A chocolate trough hangs between two upright supports and is set in height by hand. At each end a thumb screw clamps it, and without a second guide it would swing round those screws. Design that guide; it sits 36 mm below the screw. The trough's end plate is 6 mm thick and tapped M5 there. Outside it, with a gap of 0 to 0.6 mm, stands a 3 mm support with an upright slot, 6.2 mm wide, in which the guide travels 34 mm. It must also keep the support from springing away. When the trough is washed, the guide at the operator's end is taken out by hand. Someone pulling on the trough's lip can put 80 N across it. Expect chocolate on everything. 80 a year.

This is a small shouldered screw, turned from 304. The neck is 6 mm across, so it slides in the 6.2 mm slot with little rock. It is 4 mm long: support plus gap come to 3.6 mm at most, and the guide still slides when it is screwed home against the end plate.

The head is 8 mm, too wide for the slot, so the support can't spring off. It is 7 mm long, enough for two fingers, and gets a knurl, which the model leaves out.

The M5 end is 7 mm long, the full depth of the plate and a little more. An undercut of 3.8 mm lets the neck seat square, and is the weakest section: 80 N acting 2.1 mm outside the plate bends its inner end, 1.5 mm deep, by about 53 MPa.

CAD program (build123d, mm):

```python
"""Trough pin. Keeps the trough upright. The rear one is tacked; with the front one and both knobs unscrewed, the trough lifts out by its lip."""

from build123d import *

THICK = 3
RELIEF = {5: (3.8, 1.5), 6: (4.6, 1.5), 8: (6.2, 2)}  # a thread's undercut: diameter, width
TROUGH_END_T = 6
TROUGH_PIN_HEAD, TROUGH_PIN_L = 8, 11


def outline(plane, points):
    """A sketch through points; a third number rounds that corner."""
    flat = [p[:2] for p in points]
    turning = sum(a[0] * b[1] - a[1] * b[0] for a, b in zip(flat, flat[1:] + flat[:1]))
    with BuildSketch(plane) as sketch:
        Polygon(*(flat if turning > 0 else flat[::-1]), align=None)
        for a, b, r in (p for p in points if len(p) == 3):
            fillet(sketch.vertices().sort_by_distance((a, b, 0))[0], r)
    return sketch.sketch


def turned(*points):
    """A body of revolution about z, through (diameter, z) points."""
    revolve(outline(Plane.XZ, [(p[0] / 2, *p[1:]) for p in points]), Axis.Z)


def stud(d, length):
    """The outline of a threaded end under z = 0, with its chamfer and undercut."""
    root, relief = RELIEF[d]
    return (0, -length), (root, -length), (d, (d - root) / 2 - length), (d, -relief), (root, -relief), (root, 0)


head, top, neck = TROUGH_PIN_HEAD, TROUGH_PIN_L, THICK + 1
with BuildPart() as pin:
    turned(*stud(5, TROUGH_END_T + 1), (6, 0), (6, neck), (head, neck), (head, top - 0.5), (head - 1, top), (0, top))

result = pin.part
```
